This toothed pulley drives a machine axis from a servo motor. Distances run forward from the motor's mounting face.

- Belt: HTD 8M, 20 mm wide, centred at 38.5 mm; 24 teeth.
- Shaft: 24 k6, from 2 to 50 mm. An 8 × 7 × 40 mm round-ended key lies from 5 to 45 mm and stands 3 mm out of the shaft.
- Two separate side rims guide the belt: dished steel, 50 mm bore, 1.2 mm thick. They must be fixed on permanently.
- Room: 5 to 58 mm.
- The shaft's end thread isn't available for holding the pulley.
- Torque 10 N m, peak 30 N m, both ways; belt pull 600 N, at peak torque at least 980 N; 3,000 rpm.
- Removable with hand tools. 3,000 a year.

Twenty-four teeth of 8 mm pitch give a pitch diameter of 61.1 mm and 59.75 mm over the tips. The toothed face is 24 mm wide, which leaves the belt 2 mm a side.

C45 steel suits teeth and key alike. At peak the key carries 30 / 0.012 = 2,500 N on 26.5 mm of straight length, about 35 MPa.

Three M5 set screws hold the pulley along the shaft. One sits in a hub 45 mm across and 10 mm long on the motor side. The other two go through the toothed part, over the key and a quarter turn away. A groove lies over the key, and 90° is exactly six pitches, so both holes open in groove floors and spare the tooth tips.

Each rim sits on a 50 mm seat, and a 0.8 mm bead staked over it locks it. The pulley is turned, its grooves milled, its keyway broached, then blackened.

The model, in FreeCAD:

```python
"""Pulley, drawn with its beads staked; staked = False gives it as turned, before the rims go on.

z = 0 is its motor-side end, 14.5 mm from the mounting face, and z runs forward. The key is on +x.
"""

import math
import FreeCAD as App
import Part
from FreeCAD import Vector

LEAD_IN = 0.5
SHAFT_D = 24
KEY = (8, 7, 40, 4)
KEY_CLEAR = 0.3
TEETH, PULLEY_D, GROOVE_DEPTH, GROOVE_R, TIP_R = 24, 59.75, 3.5, 2.7, 0.8
PULLEY_L = 38
PULLEY_HUB_D = 45
PULLEY_HUB_L = 10
PULLEY_FACE = 24
RIM_BORE = 50
RIM_T = 1.2
BEAD = 0.8  # staked over each rim
RIM_SEAT = (PULLEY_L - PULLEY_HUB_L - PULLEY_FACE) / 2
TEETH_FROM, TEETH_TO = PULLEY_HUB_L + RIM_SEAT, PULLEY_L - RIM_SEAT
SET_SCREWS = [(PULLEY_HUB_L / 2, 0), (25, 0), (25, 90)]  # along the pulley, degrees from the key
X, Y, Z = Vector(1, 0, 0), Vector(0, 1, 0), Vector(0, 0, 1)


def half_section(points):
    """The (radius, z) outline of a round piece."""
    corners = [Vector(r, 0, z) for r, z in points]
    return Part.Face(Part.makePolygon(corners + corners[:1]))


def keyway_reach(key, bore):
    """From the axis to the floor of a hub's keyway."""
    return bore / 2 + key[1] - key[3] + KEY_CLEAR


def polar(radius, angle):
    """The point at a radius and an angle in radians."""
    return Vector(radius * math.cos(angle), radius * math.sin(angle), 0)


def tooth_outline():  # each HTD 8M groove is one arc with rounded tips
    """One groove lies over the key."""
    outer = PULLEY_D / 2
    groove_at = outer - GROOVE_DEPTH + GROOVE_R
    tip_at = outer - TIP_R
    pitch = 2 * math.pi / TEETH
    # angle from the middle of a groove to the centre of its tip radius
    half = math.acos((groove_at ** 2 + tip_at ** 2 - (GROOVE_R + TIP_R) ** 2) / (2 * groove_at * tip_at))
    edges = []
    for i in range(TEETH):
        angle = i * pitch
        groove = polar(groove_at, angle)
        rounds, ends = [], []
        for side in (-1, 1):
            tip = polar(tip_at, angle + side * half)
            on_outer = polar(outer, angle + side * half)
            on_groove = tip + (groove - tip).normalize() * TIP_R
            middle = tip + (on_outer + on_groove - tip * 2).normalize() * TIP_R
            rounds.append(Part.Arc(on_outer, middle, on_groove).toShape())
            ends.append(on_groove)
        edges += [
            rounds[0],
            Part.Arc(ends[0], polar(groove_at - GROOVE_R, angle), ends[1]).toShape(),
            rounds[1],
            Part.Arc(polar(outer, angle + half), polar(outer, angle + pitch / 2), polar(outer, angle + pitch - half)).toShape(),
        ]
    return Part.Face(Part.Wire(edges))


PULLEY_LIP = BEAD * BEAD * (RIM_BORE + BEAD) / ((RIM_BORE ** 2 - PULLEY_HUB_D ** 2) / 4)  # the height of lip that makes one bead


def pulley_profile(staked):
    """The turned outside from the hub to the front face, with the lips standing or staked over the rims."""
    hub, seat, tip = PULLEY_HUB_D / 2, RIM_BORE / 2, PULLEY_D / 2
    rear, front = TEETH_FROM - RIM_T, TEETH_TO + RIM_T
    start, teeth = [(hub - 1, 0), (hub, 1)], [(seat, TEETH_FROM), (tip, TEETH_FROM), (tip, TEETH_TO), (seat, TEETH_TO)]
    if staked:
        return [*start, (hub, PULLEY_HUB_L), (seat + BEAD, PULLEY_HUB_L), (seat + BEAD, rear), (seat, rear), *teeth, (seat, front), (seat + BEAD, front), (seat + BEAD, PULLEY_L)]
    return [*start, (hub, PULLEY_HUB_L - PULLEY_LIP), (seat, PULLEY_HUB_L - PULLEY_LIP), *teeth, (seat, PULLEY_L + PULLEY_LIP), (hub, PULLEY_L + PULLEY_LIP), (hub, PULLEY_L)]


PULLEY_BORE = [(SHAFT_D / 2 + 1, PULLEY_L), (SHAFT_D / 2, PULLEY_L - 1), (SHAFT_D / 2, LEAD_IN), (SHAFT_D / 2 + LEAD_IN, 0)]
staked = True

wheel = tooth_outline().translated(Vector(0, 0, TEETH_FROM)).extrude(Vector(0, 0, PULLEY_FACE))
core = half_section([(0, 0), *[p for p in pulley_profile(staked) if p[0] < PULLEY_D / 2], (0, PULLEY_L)])
wheel = wheel.fuse(core.revolve(Vector(0, 0, 0), Z, 360)).removeSplitter()
bore = half_section([(0, PULLEY_L), *PULLEY_BORE, (0, 0)])
wheel = wheel.cut(bore.revolve(Vector(0, 0, 0), Z, 360))
wheel = wheel.cut(Part.makeBox(keyway_reach(KEY, SHAFT_D), KEY[0], 3 * PULLEY_L, Vector(0, -KEY[0] / 2, -3 * PULLEY_L / 2)))
for z, angle in SET_SCREWS:
    screw = Part.makeCylinder(5 / 2, PULLEY_D / 2)
    screw.Placement = App.Placement(Vector(0, 0, z), App.Rotation(Z, angle) * App.Rotation(Y, 90) * App.Rotation(Z, 30))
    wheel = wheel.cut(screw)

result = wheel.removeSplitter()
Part.show(result)
```
